This plate is the tool's half of a hand-operated tool changer.

- 1,000 a year; tool 2.5 kg; splashes.
- Datum: centre of the back face, z toward the arm; mm.
- Housing behind: M4 threads at (±10, ±11.5), Ø4 dowels at (2, ±12).
- Arm's cup: Ø64.6, rim at z=0.4, floor at z=11.1. Ø4 rod along y at x=26, z=5.5; the plate tips 18° about it.
- In the cup: wedge blocks from |y|=19 to the wall, down to z=8 and up to 26.6 wide, their 45° flanks from |x|=10.5, z=8, as far as |y|=25.6; a 10-wide block at x>20, y=0, down to z=8; an 8.4-wide rib along y down to z=7; a 13-wide block at y<-19 down to z=1.2; M6 heads on Ø50, at 45°; a ledge at x<-25.5, up to z=3, for the latch to catch; the rod's bosses at x>23, |y|>14.
- Latch 21.4 wide, 8.1 high, slides 4 along x; stop pin Ø3 at x=-21; springs Ø4×20 at y=±5.5.
- Contact board 20×14.6 at y=23, z=3; plug behind.
- Loads: 5 N m about y; 45 N along y, 90 out.

Nearly every face is a seat or a clearance, so the plate is milled from 7075-T6 and hard anodised against the wear of docking.

It is a 64 mm disc, 10.7 high, which leaves 0.4 mm to the cup's floor: only the 45° flanks bear. A tongue 24 mm wide hooks over the rod. A gap of 10.1 mm splits it round the 10 mm block and so sets the tool along the rod.

Undoing a screw with 5 N m pulls at the hooks with 5 / 0.026 = 192 N: the sloping flanks must balance sideways and so press alike, and the lever counts from the middle to the rod. Their lips are 3.2 mm thick and together 13.9 wide, with a lever of 2.15 mm: 17 MPa.

The latch runs in a pocket from the back, 22 wide and 8.22 deep, under a 2.5 mm roof that takes its pull. A narrower pocket guides its tail.

Pockets clear the rib, the blocks and the M6 heads, and run out at the rim where the plate swings. A window passes the contact plug, with a step round it for a gasket.

The part in CadQuery (millimetres):

```python
"""Tool side."""

import math
import cadquery as cq

CLEAR = {2: 2.4, 2.5: 2.9, 3: 3.4, 4: 4.5, 6: 6.6}
TIGHT, EASY = -0.02, 0.02  # reamed holes for a pressed and for a sliding dowel
COUPLING_SCREWS = [(x, y) for x in (-10, 10) for y in (-11.5, 11.5)]
COUPLING_DOWELS = [(2, -12), (2, 12)]
PLUG_AT = 21.3  # the harness plugs in under the contact board; its plug passes through this plate
ARM_PCD = 50
ROD_AT = 26
ROD_H = 5.5
ROD_D = 4
ROD_BOSS = (23, 14)
UNHOOK = 3.7
SWING = 1.6
SEAT_H, SEAT_TO, SEAT_ROOT, SEAT_PLAY, TABLE_W, TABLE_PLAY = 8, 25.6, 13.3, 0.5, 8.4, (1, 0.5)
LEDGE_AT = 25.5
LEDGE_T = 3
LEDGE_SET_BACK = 0.7
LATCH_W = 21.4
LATCH_H = 8.2
LATCH_BACK = 20
LATCH_TRAVEL = 4
LATCH_PLAY = 0.3
LATCH_PIN = (-21, 3)
LATCH_TAIL = 9
LATCH_OVER = 0.02
LATCH_SPRING_Y = 5.5
LATCH_SPRING_D = 4
LATCH_SPRING_L = 20
LATCH_SEAT = 1
TOOL_D, TOOL_H, TOOL_SCREW_H = 64, 10.7, 6.5
HEAD_RELIEF_D, HEAD_RELIEF_H = 11, 4.5  # room for the heads of the arm's four M6 screws
HOOK_TIP, HOOK_W, HOOK_GAP, THROAT_PLAY = 27.4, 24, 10.1, 0.15
DOWEL_BLOCK_FROM = 20
KEY_FROM = 19
BAY_W, BAY_FROM, BAY_H, FLARE_FROM = 21, 15.4, 3, 27.5  # the contact bay
CONTACT_SCREW = (7.5, 27.5)
CONTACT_WINDOW = (13, 6.6)
PIN_H = 3
CONTACT_GASKET_W = 1.8
CONTACT_GASKET_SEAT = 1
SMALL_BOARD_T = 1
TABLE_H = BAY_H + SMALL_BOARD_T + PIN_H


def polar(radius, angle):
    return radius * math.cos(math.radians(angle)), radius * math.sin(math.radians(angle))


def ring_of(pcd, first=0):
    """Four places on a bolt circle."""
    return [polar(pcd / 2, first + a) for a in range(0, 360, 90)]


def slot(a, b, width, z0, z1):
    angle = math.degrees(math.atan2(b[1] - a[1], b[0] - a[0]))
    middle = ((a[0] + b[0]) / 2, (a[1] + b[1]) / 2, z0)
    return cq.Workplane("XY", origin=middle).slot2D(math.dist(a, b) + width, width, angle).extrude(z1 - z0)


def patch(x0, x1, y0, y1, z0, z1, radius=0):
    block = cq.Workplane("XY", origin=((x0 + x1) / 2, (y0 + y1) / 2, z0)).rect(x1 - x0, y1 - y0).extrude(z1 - z0)
    return block.edges("|Z").fillet(radius) if radius else block


def both_halves(half, side=1):
    """The corners of a shape that is symmetric about the y axis; side -1 turns it half round, toward -y."""
    return [(side * x, side * y) for x, y in half + [(-x, y) for x, y in half[::-1]]]


def layer(points, z0, z1):
    """A flat shape between two heights."""
    return cq.Workplane("XY", origin=(0, 0, z0)).polyline(points).close().extrude(z1 - z0)


def vee(body, a, b, tip, depth):
    """Cuts a groove of 90 degrees with round ends, its root from a to b at the height tip; it opens upward."""
    for end in (a, b):
        body = body.cut(cq.Workplane(obj=cq.Solid.makeCone(0, depth, depth, cq.Vector(*end, tip), cq.Vector(0, 0, 1))))
    run = cq.Vector(*b) - cq.Vector(*a)
    across = cq.Plane(origin=(*a, tip), xDir=cq.Vector(0, 0, 1).cross(run), normal=run)
    notch = cq.Workplane(across).polyline([(0, 0), (depth, depth), (-depth, depth)]).close().extrude(run.Length)
    return body.cut(notch)


def tool_outline():
    """The tool side in plan: a disc, flat at the latch, with a tongue for the rod."""
    side = ROD_BOSS[0] - SWING - 0.3
    return (
        cq.Workplane("XY").circle(TOOL_D / 2).extrude(TOOL_H)
        .intersect(cq.Workplane("XY").center(-SWING, 0).circle(TOOL_D / 2).extrude(TOOL_H))
        .intersect(patch(0.2 - LEDGE_AT, side, -TOOL_D, TOOL_D, 0, TOOL_H))
        .union(patch(0, HOOK_TIP, -HOOK_W / 2, HOOK_W / 2, 0, TOOL_H, 2))
        .edges("|Z").filter(lambda e: abs(e.Center().x - side) < 0.01).fillet(3.2)
    )


def bay(width, start, floor, side=1):
    """A pocket that runs out at the rim in a flared mouth."""
    half = [(width / 2, start), (width / 2, FLARE_FROM), (width / 2 + 8, FLARE_FROM + 8), (width / 2 + 8, TOOL_D)]
    pocket = layer(both_halves(half, side), floor, TOOL_H)
    return pocket.edges("|Z and <Y" if side > 0 else "|Z and >Y").fillet(2.5)


def ledge_relief():
    """The step that lets the tool swing in past the cup's ledge and its round corners."""
    flat = LEDGE_SET_BACK - LEDGE_AT
    half = [(flat, LATCH_W / 2 + 2), (flat + 2, ARM_PCD / 2), (flat - 8, ARM_PCD / 2)]
    return layer(half + [(x, -y) for x, y in half[::-1]], LEDGE_T, TOOL_H)


def tool_pockets():
    """Pockets in the face that looks to the arm."""
    heads, (beside, under) = ring_of(ARM_PCD, 45), TABLE_PLAY
    ways = [((x, y), (1.6 * x, 1.6 * y)) for x, y in heads] + [((x, y), (x + 2 * UNHOOK, y)) for x, y in heads if x > 0]
    return [
        *[slot(*way, HEAD_RELIEF_D, HEAD_RELIEF_H, TOOL_H) for way in ways],
        bay(BAY_W, BAY_FROM, BAY_H),
        bay(BAY_W, KEY_FROM - 1.3, 0, -1),
        patch(-TABLE_W / 2 - beside, TABLE_W / 2 + beside, -KEY_FROM - 4, BAY_FROM + 4, TABLE_H - under, TOOL_H),
        patch(DOWEL_BLOCK_FROM - 0.5, TOOL_D, -HOOK_GAP / 2, HOOK_GAP / 2, ROD_H, TOOL_H, 2.1),
        ledge_relief(),
    ]


def seat_end(side):
    """Beyond and behind its flanks the tool side is cut down, clear of the corners between wedge block and cup."""
    back, far = SEAT_ROOT + 2, SEAT_ROOT + 9
    half = [(back, SEAT_TO), (back, KEY_FROM), (far, KEY_FROM), (far, TOOL_D)]
    return layer(both_halves(half, side), SEAT_H - SEAT_PLAY, TOOL_H)


def flanks(beside, to):
    """The roots of the four grooves that leave the seat's flanks, so far beside the bay's wall, and their height."""
    x = BAY_W / 2 + beside
    return [((j * x, k * to), (j * x, k * (KEY_FROM - 0.1))) for j in (-1, 1) for k in (-1, 1)], SEAT_H + beside


def latch_pockets():
    """Pockets in the back of the tool side for the latch, its tail and its two springs."""
    end, half, back = LATCH_SPRING_L - LATCH_BACK - LATCH_SEAT, LATCH_SPRING_D / 2 + 0.3, LATCH_TRAVEL + 1.3 - LATCH_BACK
    body, tail = LATCH_W / 2 + LATCH_PLAY, LATCH_SPRING_Y - half + LATCH_PLAY
    return [
        patch(-TOOL_D, back, -body, body, 0, LATCH_H + LATCH_OVER, 2.1),
        patch(-LATCH_BACK, back + LATCH_TAIL - 0.5, -tail, tail, 0, LATCH_H + LATCH_OVER, 1.6),
        *[patch(-LATCH_BACK, end, y - half, y + half, 0, 2 * half, 1.1) for y in (-LATCH_SPRING_Y, LATCH_SPRING_Y)],
    ]


def contact_window(z0, z1, wider=0.0):
    w, h = (size / 2 + wider for size in CONTACT_WINDOW)
    return patch(-w, w, PLUG_AT - h, PLUG_AT + h, z0, z1, 2.2 + wider)


CONTACT_SCREWS = [(k * CONTACT_SCREW[0], CONTACT_SCREW[1]) for k in (-1, 1)]
TOOL_FLANKS = flanks(-0.6, SEAT_TO + 2)
THROAT = (ROD_AT - ROD_D / 2 - THROAT_PLAY, ROD_H - ROD_D / 2 - THROAT_PLAY, ROD_H + ROD_D / 2)  # floor, lower lip, and the upper lip that bears on the rod

roots, tip = TOOL_FLANKS
plate = tool_outline()
for pocket in tool_pockets() + latch_pockets():
    plate = plate.cut(pocket)
plate = (
    plate.cut(patch(THROAT[0], TOOL_D, -HOOK_W, HOOK_W, *THROAT[1:]))
    .cut(contact_window(0, BAY_H))
    .cut(contact_window(BAY_H - CONTACT_GASKET_SEAT, BAY_H, CONTACT_GASKET_W))
)
for side in (-1, 1):
    plate = plate.cut(seat_end(side))
for a, b in roots:
    plate = vee(plate, a, b, tip, 4)

top = cq.Workplane("XY", origin=(0, 0, TOOL_H))
bay_floor = cq.Workplane("XY", origin=(0, 0, BAY_H))
below = cq.Workplane(cq.Plane(origin=(0, 0, 0), xDir=(1, 0, 0), normal=(0, 0, -1)))
pin_d, dowel_d = LATCH_PIN[1] + TIGHT, 4 + EASY

plate = plate.copyWorkplane(top).pushPoints(COUPLING_SCREWS).cboreHole(CLEAR[4], 7.5, TOOL_H - TOOL_SCREW_H)
plate = plate.copyWorkplane(bay_floor).pushPoints(CONTACT_SCREWS).hole(2)
# the dowel bores have a lead-in of 0.3 at the mouth
plate = plate.copyWorkplane(top).pushPoints([(LATCH_PIN[0], 0)]).cskHole(pin_d, pin_d + 2 * 0.3, 90)
plate = plate.copyWorkplane(below).pushPoints([(x, -y) for x, y in COUPLING_DOWELS]).cskHole(dowel_d, dowel_d + 2 * 0.3, 90)

result = plate
```
